The rim of a mecanum wheel carries short tapered rollers, each turning on a fixed steel pin. This part is the roller's inside; a soft tread is bonded over it. z runs along the pin from the middle of the lug that holds it.

- Pin: 4.5 mm, smooth and greased.
- Thrust faces: a 9.53 mm washer or, on the lug's other side, the pin's 7.4 mm collar at z = 5.8, and a 7 mm washer at z = 28.8. The second washer and the pin's riveted end reach z = 29.9 and must not stand out.
- Lug: faces at z = ±1.8, with a boss that reaches 7.3 mm from the pin's axis at its foot and narrows to 4.1 mm at z = 4.8.
- The finished roller runs from z = 2.5 to 30, is 23 mm across at the lug and 12.8 mm at the tip, and needs at least 1.5 mm of tread.
- Knock: 130 N. Indoors, with dust.
- 56,000 a year.

At 56,000 a year this is a moulding, and it has to be its own bearing, since a bush in each would double the parts. Unfilled PA6 runs well on a greased steel pin; glass fibres would wear it. Over 22.6 mm of bore the knock averages 130 / (4.5 × 22.6) = 1.3 MPa.

A solid core would sink and warp as it cools. I make it a sleeve with a 1.4 mm wall, tied by six ribs to a conical shell, with pockets open toward the lug. The same opening swallows the lug's boss and washer, so the shell can start 0.7 mm from the lug.

The shell tapers from 18.4 to 9.4 mm, which leaves 1.7 mm of tread at the tip and more elsewhere. A recess in the tip, 7.5 mm wide and 1.6 mm deep, takes washer and rivet. The bore is reamed to 4.6 mm after moulding so that it bears along its whole length. End play is 0.4 mm, all of it at the end washer.

The rivet decides where that play lies. Shared out as 0.2 mm at each end, it would let the roller slide toward the lug until its tip came to z = 29.8, and the rivet, which ends at z = 29.9, would stand out 0.1 mm. So the sleeve starts right at the lug's thrust face, at z = 5.8, and the tip can't come nearer than z = 30: the rivet stays at least 0.1 mm inside. The other way, the roller can slide out until the recess's floor, at z = 28.4, meets the washer at z = 28.8.

CAD program (build123d, mm):

```python
"""Roller core. Unfilled nylon: a straight sleeve that runs on the pin, ribbed to a conical shell; z from the middle of the lug."""

import math
from build123d import *

DRAFT = 1
LEAST_DRAFT = 0.6
LEAD_IN = 0.3
LUG_THICK = 3.6
LUG_BOSS_HEIGHT = 3
ROLLER_START = 2.5
ROLLER_END = 30
CORE_RADIUS, CORE_TIP_RADIUS, CORE_WALL, CORE_SLEEVE = 9.2, 4.7, 1.8, 1.4
CORE_POCKET_RADIUS, CORE_POCKET_END, CORE_RIBS, CORE_RIB = 4.9, 20.5, 6, 1.3
ROLLER_BORE = 4.6  # reamed after moulding, so that it bears on its pin from end to end
TIP_RECESS, TIP_RECESS_DEPTH = 7.5, 1.6  # its floor is 0.4 short of the end washer, which is all the end play
LUG_WASHER_THICK = 1
LUG_FACE = LUG_THICK / 2 + LUG_BOSS_HEIGHT
SLEEVE_START = LUG_FACE + LUG_WASHER_THICK  # no play here, or the roller's tip would slide back and bare the rivet


def slope(length, angle=DRAFT):
    return length * math.tan(math.radians(angle))


def half_section(points):
    """The sketch, from (radius, z) points, that a round piece is revolved from."""
    with BuildSketch(Plane.XZ) as section:
        with BuildLine():
            Polyline(*points, close=True)
        make_face()
    return section.sketch


CORE_OUTLINE = [(CORE_RADIUS, ROLLER_START), (CORE_RADIUS - slope(CORE_WALL), ROLLER_START + CORE_WALL), (CORE_TIP_RADIUS, ROLLER_END)]


def core_pockets():
    """The room between a core's sleeve and its shell, parted by ribs."""
    sleeve_radius, mouth = ROLLER_BORE / 2 + CORE_SLEEVE, CORE_RADIUS - CORE_WALL
    section = half_section([(0, ROLLER_START), (mouth, ROLLER_START), (CORE_POCKET_RADIUS, CORE_POCKET_END),
                            (sleeve_radius + slope(CORE_POCKET_END - SLEEVE_START, LEAST_DRAFT), CORE_POCKET_END), (sleeve_radius, SLEEVE_START), (0, SLEEVE_START)])
    with BuildPart(mode=Mode.PRIVATE) as pockets:
        revolve(section, Axis.Z)
        with BuildSketch(Plane.XY.offset(CORE_POCKET_END)):
            with PolarLocations(ROLLER_BORE / 2, CORE_RIBS):
                Rectangle(CORE_RADIUS, CORE_RIB, align=(Align.MIN, Align.CENTER))
        extrude(amount=SLEEVE_START + LEAD_IN - CORE_POCKET_END, taper=LEAST_DRAFT, mode=Mode.SUBTRACT)
    return pockets.part


bore, recess, pockets = ROLLER_BORE / 2, ROLLER_END - TIP_RECESS_DEPTH, core_pockets()
section = half_section([*CORE_OUTLINE, (TIP_RECESS / 2, ROLLER_END), (TIP_RECESS / 2, recess), (bore, recess),
                        (bore, SLEEVE_START + LEAD_IN), (bore + LEAD_IN, SLEEVE_START), (bore + LEAD_IN, ROLLER_START)])
with BuildPart() as core:
    revolve(section, Axis.Z)
    add(pockets, mode=Mode.SUBTRACT)

result = core.part
```
